This housing joins a welding tractor's travel motor to its worm case. Datum: motor axis at the bulkhead's rear face; x right, y up, z rearward.
- Bulkhead: 10 thick, bore 60, four 5.5 holes on a 75 circle, on the axes. M5 screws pass through you and it into the motor.
- Layshaft at (-30.5, -34.4), worm shaft of 12 at (-70, -51.4).
- Module 1 gears, 23 teeth on the motor axis and 69 on the layshaft, run between z 49 and 61. Their front bearings, 30 x 7 and 28 x 8, end at z 48.
- Worm case: 56 mm face at z 36, bore 32 with its bearing 2 below, four M5 on a 44 circle at 45 degrees, 5 mm dowel 22 to the left. It brings in about 400 N of wheel load.
- A flat lid closes at z 63.
- A pinion screw at z 7, up-left at 45 degrees, needs a key.

Grease-filled, refillable. Thirty a year.

Milled from solid, this would start as a 3.7 kg block (153 x 134 x 66 mm) and mostly become chips. At thirty a year a sand casting in A356 needs only a pattern, with 1.5 degrees of draft and 2 mm radii.

The gears lie in an open tray, 15 mm deep, that leaves about 2 mm round the large gear. Its walls, 7.3 mm thick at the rim, take the M4 lid threads and two dowels. The floor is 11 mm thick, so the layshaft's bearing gets a blind seat with 2.5 mm left behind it.

Two spigots set the alignment. One of 60 mm, 3 long, enters the bulkhead. One of 32 mm enters the worm case; it is 1.8 long, so the bearing there keeps 0.2 mm of end play. A rounded square nose carries the four motor screws, whose heads sit in counterbores.

An M6 hole in the nose admits the key. The M8 filler has an 18 mm spot face in the upper left side wall.

CAD program (FreeCAD, mm):

```python
"""Gear case."""

import math
import FreeCAD as App
import Part
from FreeCAD import Vector

wheel_d = 160
axle_z = wheel_d / 2
motor_z = 170
edge = 0.5  # lead-in on turned corners
slip, run = 0.03, 0.06  # play of a sliding seat and of a running one, taken off the shaft
tight = 0.02  # a bore for a bearing or a pin is that much under size
end_float = 0.2  # keeps a stack between two bearings from jamming
pitch = {3: 0.5, 4: 0.7, 5: 0.8, 6: 1, 8: 1.25, 10: 1.5, 12: 1.75, 16: 2}
clearance = {3: 3.4, 4: 4.5, 5: 5.5, 6: 6.6, 8: 9}
washer_t = {6: 1.6, 8: 1.6}
bearings = {608: (8, 22, 7), 6001: (12, 28, 8), 6005: (25, 47, 12), 6201: (12, 32, 10), 6805: (25, 37, 7), 6903: (17, 30, 7)}
bulkhead_x = 412
bulkhead_t = 10
motor_spigot = 60
motor_pcd = 75
spur_module = 1
input_teeth, lay_teeth, change_pinion_teeth, change_gear_teeth = 23, 69, 22, 64
worm_module = 1.5
wheel_teeth = 38
worm_d = 20
lead_angle = math.degrees(math.asin(worm_module / worm_d))
worm_lead = round(math.pi * worm_module / math.cos(math.radians(lead_angle)), 3)
worm_wheel_d = worm_lead * wheel_teeth / math.pi
worm_y, worm_rise = -70, (worm_d + worm_wheel_d) / 2
worm_z = axle_z + worm_rise
pad_x, pad_d, pad_pcd = 458, 56, 44  # where worm case and gear case meet
case_x = bulkhead_x + bulkhead_t
parting_x = 459
floor_x = 470
lid_x = 485
case_rib_r, case_rib_at = 4.5, 0.75
case_radii, case_wall, nose_r = (25, 46, 37), 8, 8  # about the motor, the layshaft and the worm
motor_screw_x, pad_screw_x = 455, 465  # where their heads bear
pinion_screw_x = 429
pinion_screw_angle = 135
small_dowel = 4  # locates the lid
filler_x, filler_depth = 470, 11
spot_face_d, spot_face_depth = 18, washer_t[8]  # takes the filler's washer flush
draft, cast_r = 1.5, 2
LEFT, RIGHT = -1, 1
SIDES = (LEFT, RIGHT)
Z = Vector(0, 0, 1)


def sin(angle):
    return math.sin(math.radians(angle))


def cos(angle):
    return math.cos(math.radians(angle))


def polar(radius, angle, centre=(0, 0)):
    return (centre[0] + radius * cos(angle), centre[1] + radius * sin(angle))


def bolt_circle(pcd, count=4, start=0, centre=(0, 0)):
    return [polar(pcd / 2, start + k * 360 / count, centre) for k in range(count)]


def at(tool, point, axis=Z):
    return tool.transformed(App.Placement(point, App.Rotation(Z, axis)).toMatrix())


def on(tool, points, z=0, axis=Z):
    """The tool at these (x, y) on the level z."""
    return [at(tool, Vector(x, y, z), axis) for x, y in points]


def sink(steps):
    """A hole down from the origin. Steps are (d, down to depth) or tapers (d, to d, down to depth)."""
    depth, pieces = 0, []
    for *d, to in steps:
        base = Vector(0, 0, -to)
        if d[0] == d[-1]:
            pieces.append(Part.makeCylinder(d[0] / 2, to - depth, base))
        else:
            pieces.append(Part.makeCone(d[-1] / 2, d[0] / 2, to - depth, base))
        depth = to
    return pieces[0].multiFuse(pieces[1:]) if len(pieces) > 1 else pieces[0]


def bored(d, depth):
    return sink([(d, depth)])


def drilled(d, depth):
    return sink([(d, depth), (d, 0, depth + 0.3 * d)])


def tapped(d, depth):
    core, bottom = round(d - pitch[d] + 0.001, 1), depth + 2 * pitch[d]
    return sink([(d, depth), (core, bottom), (core, 0, bottom + 0.3 * core)])


def counterbored(d, head_d, head_depth, depth):
    return sink([(head_d, head_depth), (clearance[d], depth)])


def seat(*steps):
    """A bore with a lead-in."""
    return sink([(steps[0][0] + 2 * edge, steps[0][0], edge), *steps])


def belt(circles, z, grow=0):
    """The outline that a belt takes round circles (x, y, radius), given counter-clockwise; a negative radius lies outside it."""
    circles, spans = [(Vector(x, y, z), r + grow) for x, y, r in circles], []
    for (a, r), (b, s) in zip(circles, circles[1:] + circles[:1]):
        angle = math.atan2(b.y - a.y, b.x - a.x) - math.acos((r - s) / (b - a).Length)
        out = Vector(math.cos(angle), math.sin(angle), 0)
        spans.append((a + out * r, b + out * s, out))
    edges = []
    for (a, b, out), (c, _, next_out), (centre, r) in zip(spans, spans[1:] + spans[:1], circles[1:] + circles[:1]):
        half_way = out + next_out
        half_way.normalize()
        edges += [Part.LineSegment(a, b).toShape(), Part.Arc(b, centre + half_way * r, c).toShape()]
    return Part.Wire(edges)


worm_axis = (worm_y, worm_z - motor_z)
first_span, second_span = spur_module * (input_teeth + lay_teeth) / 2, spur_module * (change_pinion_teeth + change_gear_teeth) / 2
worm_span = math.hypot(*worm_axis)
first_angle = math.degrees(math.atan2(*worm_axis[::-1]) + math.acos((first_span**2 + worm_span**2 - second_span**2) / (2 * first_span * worm_span)))
lay_axis = polar(first_span, first_angle)
second_angle = math.degrees(math.atan2(worm_axis[1] - lay_axis[1], worm_axis[0] - lay_axis[0]))
lid_screws = [polar(case_radii[0] - case_wall / 2, 45), *[polar(case_radii[1] - case_wall / 2, a, lay_axis) for a in (125, 285, 345)]]
pad_screws = bolt_circle(pad_pcd, start=45, centre=worm_axis)
pad_dowel = polar(pad_pcd / 2, 180, worm_axis)
lid_dowels = [polar(case_radii[1] - case_wall / 2, 315, lay_axis), polar(case_radii[2] - case_wall / 2, 180, worm_axis)]
filler_side = second_angle - math.degrees(math.acos((case_radii[1] - case_radii[2]) / second_span))


def on_wall(share):
    start = Vector(*polar(case_radii[1], filler_side, lay_axis), 0)
    end = Vector(*polar(case_radii[2], filler_side, worm_axis), 0)
    return start * (1 - share) + end * share


filler_axis = Vector(*polar(cos(draft), filler_side), sin(draft))
filler_up = Vector(*polar(-sin(draft), filler_side), cos(draft))
filler = on_wall(0.3) + Z * (parting_x - case_x) + filler_up * (filler_x - parting_x) - filler_axis * spot_face_depth


def ring(bore, outside, thickness, base):
    return Part.makeCylinder(outside / 2, thickness, base).cut(Part.makeCylinder(bore / 2, thickness, base))


case_circles = [(0, 0, case_radii[0]), (*lay_axis, case_radii[1]), (*worm_axis, case_radii[2]), (*lay_axis, case_radii[1])]


def drafted(circles, start, end, grow=0):
    """A belt outline at the level start that narrows by the draft on its way to end."""
    less = abs(end - start) * math.tan(math.radians(draft))
    return Part.makeLoft([belt(circles, start, grow), belt(circles, end, grow - less)], True, True)


def roots(casting, z, above, below):
    """The inside corners on a level, where the pieces above and below it meet."""
    found = []
    for e in casting.Edges:
        if abs(e.CenterOfMass.z - z) < 0.01:
            middle = Part.Vertex(e.valueAt((e.FirstParameter + e.LastParameter) / 2))
            if all(piece.distToShape(middle)[0] < 0.01 for piece in (above, below)):
                found.append(e)
    return found


def gear_case_casting():
    """The gear case as cast: z along the motor's axis, from the bulkhead's rear face."""
    parting, floor, rim, pad = (x - case_x for x in (parting_x, floor_x, lid_x, pad_x))
    front, rib = -3, on_wall(case_rib_at)
    before, after = (polar(cast_r, filler_side, polar(case_rib_r + cast_r, filler_side + way * 90, (rib.x, rib.y))) for way in SIDES)
    body = drafted([*case_circles[:2], (*before, -cast_r), (rib.x, rib.y, case_rib_r), (*after, -cast_r), *case_circles[2:]], parting, rim)
    noses = drafted([(x, y, nose_r) for x, y in bolt_circle(motor_pcd)], parting, front)
    worm_pad = Part.makeCone(pad_d / 2 + 1, pad_d / 2, parting - pad + 2, Vector(*worm_axis, parting), -Z)
    casting = body.multiFuse([noses, worm_pad]).removeSplitter()
    casting = casting.makeFillet(cast_r, roots(casting, parting, body, Part.makeCompound([noses, worm_pad])))
    casting = casting.cut(drafted(case_circles, rim, floor, -case_wall))
    casting = casting.makeFillet(cast_r, [e for e in casting.Edges if abs(e.CenterOfMass.z - floor) < 1e-4])
    casting = casting.cut(Part.makeCone(24, 22, 24 - front, Vector(0, 0, front)))
    return casting.cut(Part.makeCone(22, 18, 4, Vector(0, 0, 24)))


def make_gear_case():
    parting, floor, rim, pad = (x - case_x for x in (parting_x, floor_x, lid_x, pad_x))
    case = gear_case_casting()
    cuts = [ring(motor_spigot - slip, 2 * motor_pcd + 1, 3, Vector(0, 0, -3))]
    pad_end = Vector(*worm_axis, pad - 2)
    cuts.append(ring(bearings[6201][1] - run, pad_d + 6, 2, pad_end))
    cuts.append(Part.makeCylinder(pad_d / 2, end_float, pad_end))
    # the lead-in starts in the round of the floor
    seat_d = bearings[6903][1] - tight
    cuts += on(sink([(seat_d + 3, seat_d, 1.5), (seat_d, bearings[6903][2] + 1), (26, floor)]), [(0, 0)], floor + 1)
    cuts += on(seat((bearings[6001][1] - tight, bearings[6001][2]), (22, bearings[6001][2] + 0.5)), [lay_axis], floor)
    cuts += on(bored(24, floor), [worm_axis], floor)
    cuts += on(counterbored(5, 10, lid_x - motor_screw_x, rim + 1), bolt_circle(motor_pcd), rim)
    cuts += on(counterbored(5, 10, floor_x - pad_screw_x, floor), pad_screws, floor)
    cuts += on(drilled(5, 8), [pad_dowel], pad, -Z)
    cuts += on(tapped(4, 10), lid_screws, rim)
    cuts += on(drilled(small_dowel - tight, 9), lid_dowels, rim)
    cuts.append(Part.makeCylinder(spot_face_d / 2, 2 * spot_face_depth, filler, filler_axis))
    cuts.append(at(tapped(8, filler_depth), filler, filler_axis))
    # lets the key in to the pinion's screw
    pinion_screw = Vector(*polar(motor_pcd / 2, pinion_screw_angle), pinion_screw_x - case_x)
    cuts.append(at(bored(6, motor_pcd / 2), pinion_screw, Vector(*polar(1, pinion_screw_angle), 0)))
    for tool in cuts:
        case = case.cut(tool)
    return case


result = make_gear_case()
Part.show(result)
```
